We need the board inside a bedside cabinet's top, 2,000 a year. Measure from the centre of the finished top, which is 559 mm wide and 356 mm deep. Solid strips 10 mm thick cover the board's front and both ends; the rear edge has none and is flush with the finished top. A 1 mm decorative sheet is glued over the upper face.

Underneath, the board rests on a case whose sides are 513 mm apart. Eight 4 mm wood screws come up from the case and reach 13 mm into the board. They stand 65 and 195 mm to either side of the centre, in one row 111 mm in front of it and one 132 mm behind.

The board may be up to 25 mm thick. It carries 500 N spread over it and may sag 1 mm. Bedrooms are dry in winter and damp in summer.

The strips leave a board of 539 x 346 mm, centred 5 mm behind the middle of the top. Solid wood this deep would swell and shrink against the sheet and the end strips, so I use plywood.

At 22 mm thick, taking 7,000 N/mm² for the plywood, the sag over 513 mm is 5 x 500 x 513³ / (384 x 7,000 x 307,000) = 0.4 mm.

The screws get pilot holes of 2.8 mm, drilled 14 mm deep from below. That clears their 13 mm reach and leaves about 7 mm of wood over the drill's point, so nothing lifts the decorative sheet.

The panel saw cuts the plain rectangle, and a jig places the eight holes. The underside and rear edge are lacquered, because they are the faces left open to damp air.

The model, in CadQuery:

```python
"""Top core."""

import math
import cadquery as cq

WIDTH = 559
DEPTH = 356
OVERHANG, REAR_OVERHANG = 5, 1
CORE_T = 22
TOP_EDGING_T = 10
CORE_W, CORE_D = WIDTH - 2 * TOP_EDGING_T, DEPTH - TOP_EDGING_T
SIDE_EDGING_T = 3
BACK_T = 4
FRONT_Y = -DEPTH / 2 + OVERHANG + SIDE_EDGING_T  # the front of the case's sides, less their edging
REAR_Y = DEPTH / 2 - REAR_OVERHANG
BACK_Y = REAR_Y - BACK_T
FRONT_T = 18
RAIL_W = 56
PARTING_W = FRONT_T + RAIL_W  # from there to the inner edge of the case's front rail
FRAME_Y0, FRAME_Y1 = FRONT_Y + PARTING_W, BACK_Y - RAIL_W  # the inner edges of the two case rails that the screws come up through
TOP_SCREW_X, TOP_SCREW_IN = (-195, -65, 65, 195), 15  # along the rail, and from its inner edge
SCREW_PILOT_D = 2.8
SCREW_PILOT_DEEP = 14
TOP_SCREWS = [(x, y) for y in (FRAME_Y0 - TOP_SCREW_IN, FRAME_Y1 + TOP_SCREW_IN) for x in TOP_SCREW_X]


def drilled(d, deep):
    """What a twist drill takes out, from z = 0 upward."""
    return (
        cq.Workplane("XZ")
        .polyline([(0, 0), (d / 2, 0), (d / 2, deep), (0, deep + d / 2 / math.tan(math.radians(59)))])
        .close()
        .revolve(360, (0, 0, 0), (0, 1, 0))
    )


pilot = drilled(SCREW_PILOT_D, SCREW_PILOT_DEEP).val()
pilots = cq.Workplane("XY").pushPoints(TOP_SCREWS).eachpoint(lambda loc: pilot.moved(loc))

core = (
    cq.Workplane("XY", origin=(0, TOP_EDGING_T / 2, 0))
    .box(CORE_W, CORE_D, CORE_T, centered=(True, True, False))
    .cut(pilots)
)

result = core
```
